Please design the moving element of a hydraulic valve's main stage. It slides upright in a hardened 16.00 mm bore and shuts on a 45° seat between 15.2 and 15.6 mm diameter.

Measured from the poppet's foot when shut, a flat stop lies 22.7 mm up, and the poppet should rise about 5 mm before it meets it. A spring of 11.4 mm outside diameter and 1.4 mm wire pushes it down from that stop; it gives 44 N at 19.7 mm length.

Oil at up to 350 bar stands below. It must also fill the room above through the poppet, and leaves that room by a 1.4 mm orifice when the valve is told to open. Most of the pressure drop must then fall across the poppet. Oil outside the bore is near tank pressure. Expect a million landings; 3,000 pieces a year.

The poppet has to lift on a few bar yet stand 350 bar inside its skirt. It is a cup, turned from 100Cr6, hardened to 60 HRC, and ground on its outside and bevel.

Length is 17.5 mm, which leaves 5.2 mm of lift. The 12 mm bore takes the spring with 0.3 mm all round, and the 3 mm floor sets the spring at its 19.7 mm. An R0.5 corner at the floor keeps the quench from cracking it.

A 0.7 mm hole through the floor feeds the upper room. It has a quarter of the 1.4 mm orifice's area, so it takes most of the drop.

The skirt is 2 mm thick, and 1.7 under its grooves. At 350 bar it carries up to 35 x (7.7² + 6²)/(7.7² - 6²) = 143 MPa, at the bore under a groove, and grows about 0.007 mm in diameter, inside the 0.02 mm of play. Three grooves, 1 mm wide, even out side pressure so that the poppet does not stick to one wall.

The part in CadQuery (millimetres):

```python
"""Poppet."""

import cadquery as cq

BREAK = 0.2
QUENCH_R = 0.5  # inside corner at the bore's floor
SLIDE = 0.02
POPPET_D, POPPET_L, POPPET_BEVEL = 16, 17.5, 1
POPPET_BORE, POPPET_FLOOR, POPPET_ORIFICE_D = 12, 3, 0.7
BALANCE_GROOVES_Z, BALANCE_W, BALANCE_ROOT_D = (9.5, 12, 14.5), 1, 15.4

r = (POPPET_D - SLIDE) / 2
poppet = (
    cq.Workplane("XZ")
    .polyline([
        (0, 0),
        (POPPET_D / 2 - POPPET_BEVEL, 0),
        (r, POPPET_BEVEL - SLIDE / 2),
        (r, POPPET_L - BREAK),
        (r - BREAK, POPPET_L),
        (0, POPPET_L),
    ])
    .close()
    .revolve(360, (0, 0), (0, 1))
)

bore = (
    cq.Workplane("XY", origin=(0, 0, POPPET_FLOOR))
    .circle(POPPET_BORE / 2)
    .extrude(POPPET_L)
    .faces("<Z")
    .edges()
    .fillet(QUENCH_R)
)
orifice = cq.Workplane("XY").circle(POPPET_ORIFICE_D / 2).extrude(POPPET_FLOOR + 1)
poppet = poppet.cut(bore).cut(orifice)

for z in BALANCE_GROOVES_Z:
    groove = (
        cq.Workplane("XY", origin=(0, 0, z))
        .circle(POPPET_D / 2)
        .circle(BALANCE_ROOT_D / 2)
        .extrude(BALANCE_W)
    )
    poppet = poppet.cut(groove)

result = poppet
```
